An arm's first joint needs a fixed end stop. A steel pin, 14 mm across, hangs from the turning column and must hit this part at either end of travel.

Datum: the joint's axis and the aluminium deck that the part stands on.

- The pin runs on a radius of 80 mm. Its end is 15 mm above the deck, and the column's underside is at 25.5 mm.
- The pin starts opposite the stop and must be free to turn at least 170° each way.
- A steel reducer flange, 14 mm thick and 175 mm across, lies on the deck. It has a gap 18.2 mm wide radially and 54.2 mm long, centred on a radius of 79.5 mm.
- Two M6 deck threads lie in that gap, on a 158 mm circle, 15° to each side of its middle.
- The deck is the floor of a round recess, 186 mm across, whose wall the part must clear.
- Load at the pin, both ways: 6.5 kN often, and 25 kN in a rare run-on, without yielding.
- 1,500 a year.

Two screws alone should not take 25 kN sideways, so the block fills the flange's gap: 18 x 54 mm, with 0.2 mm of play. Its ends pass the blow to the flange, and the screws only hold it down.

The foot is 13 mm high, which leaves 2 mm under the passing pin. From it a lug 11 mm thick rises to 24 mm, 1.5 mm short of the column. The pin touches it at 171°.

Contact lies between 15 and 24 mm. The pin hangs from above and leans as it bends, so a hard blow lands on the lug's top edge, 11 mm above its root. At 25 kN the root sees 25,000 x 11 / (18 x 11² / 6) = 758 MPa. Mild steel would yield. I take 42CrMo4 bar, already tempered to 900 MPa yield, so nothing distorts in hardening later. Bar of this thickness is often sold with 750 MPa, which is too little, so the order must name the 900.

The bar is sawn a little over length, its ends are milled to 54 mm to fit the gap, and the lug is milled with 2 mm root radii. The screw heads are sunk 5.5 mm and stay clear of the pin.

The part in CadQuery (millimetres):

```python
"""Stop block. z = 0 is the deck; x runs outward from the joint's axis, which lies at x = -79.5."""

import math
import cadquery as cq


def polar(r, angle):
    return r * math.cos(math.radians(angle)), r * math.sin(math.radians(angle))


CLEAR = 6.6  # M6
ROOT = 2  # radius at the root of a loaded lug
R1_FLANGE, R1_PCD, R1_COUNT = 14, 158, 12
SUNK = 6.5  # the screw heads in this flange
STOP_L, STOP_BAR, STOP_BLOCK_R = 54, 18, 79.5
STOP_FOOT, STOP_LUG = 13, (11, 24)  # the block stands on the deck, keyed in a gap of reducer 1's flange; thickness and height of its lug

STOP_SCREWS = [(x - STOP_BLOCK_R, y) for x, y in (polar(R1_PCD / 2, way * 180 / R1_COUNT) for way in (-1, 1))]  # two of reducer 1's

lug = cq.Workplane("XY").box(STOP_BAR, STOP_LUG[0], STOP_LUG[1], centered=(True, True, False))

stop = (
    cq.Workplane("XY")
    .box(STOP_BAR, STOP_L, STOP_FOOT, centered=(True, True, False))
    .union(lug)
    .edges("|X")
    .edges(cq.selectors.BoxSelector((-STOP_BAR, -STOP_LUG[0], STOP_FOOT - 1), (STOP_BAR, STOP_LUG[0], STOP_FOOT + 1)))
    .fillet(ROOT)
)

# screws and their heads
result = (
    stop.copyWorkplane(cq.Workplane("XY", origin=(0, 0, STOP_FOOT)))
    .pushPoints(STOP_SCREWS)
    .cboreHole(CLEAR, 10.5, STOP_FOOT - (R1_FLANGE - SUNK))
)
```
